The roof of a camera hood has an opening through which a fitter sets the lens. It needs a lid that stays shut in daily use and comes off with a hex key.

- Opening: 220 by 240 mm, with rounded corners, in flat 1.5 mm sheet.
- Four M5 nuts sit flush in the roof, 244 mm apart along the 220 mm side and 200 mm apart along the other, centred on the opening.
- Dust must not fall on the lens, and stray light should stay out.
- It lies 2 m above the floor, where nobody leans on it.
- There are 120 to make each year.

A flat lid is enough, since the roof around the opening is flat and nothing loads it. It is laser-cut from 1.5 mm DC01 and powder-coated.

At 264 by 284 mm it laps the opening by 22 mm on every side. The nuts lie 12 mm outside the opening, so 10 mm of sheet remains beyond each screw's centre, and the lap shades the gap from dust and light.

Four 5.5 mm holes pass the M5 screws with 0.5 mm to spare, which takes up the placing of the nuts. Folded edges would stiffen it, but they would hold it off the roof or need a larger cut-out. The corners are rounded by 8 mm, because the fitter handles the lid overhead.

CAD program (CadQuery, mm):

```python
"""Hood hatch. The opening's centre is at x = 375, y = -125; z = 0 is the roof's top, on which the lid lies."""

import cadquery as cq

CLEAR = {3: 3.4, 4: 4.5, 5: 5.5, 6: 6.6, 8: 9, 10: 11, 12: 13.5, 16: 17.5}


def grid(us, vs):
    return [(u, v) for u in us for v in vs]


def both(size, middle=0):
    return middle - size / 2, middle + size / 2


SHEET = 1.5
CABINET_Y = (1720, 2400)
PICKING_AT = (-110, 1935, 1125)
CAMERA_AT = (465, PICKING_AT[1])
HOOD_OPENING, HOOD_LAP = (265, 485, *both(240, CAMERA_AT[1] - sum(CABINET_Y) / 2)), 22  # lens and bracket are set through it, in place
HOOD_SCREWS = grid((HOOD_OPENING[0] - 12, HOOD_OPENING[1] + 12), (HOOD_OPENING[2] + 20, HOOD_OPENING[3] - 20))

x0, x1, y0, y1 = HOOD_OPENING

hatch = (
    cq.Workplane("XY")
    .center((x0 + x1) / 2, (y0 + y1) / 2)
    .rect(x1 - x0 + 2 * HOOD_LAP, y1 - y0 + 2 * HOOD_LAP)
    .extrude(SHEET)
    .edges("|Z")
    .fillet(8)
    .faces(">Z")
    .workplane(origin=(0, 0, SHEET))
    .pushPoints(HOOD_SCREWS)
    .hole(CLEAR[5])
)

result = hatch
```
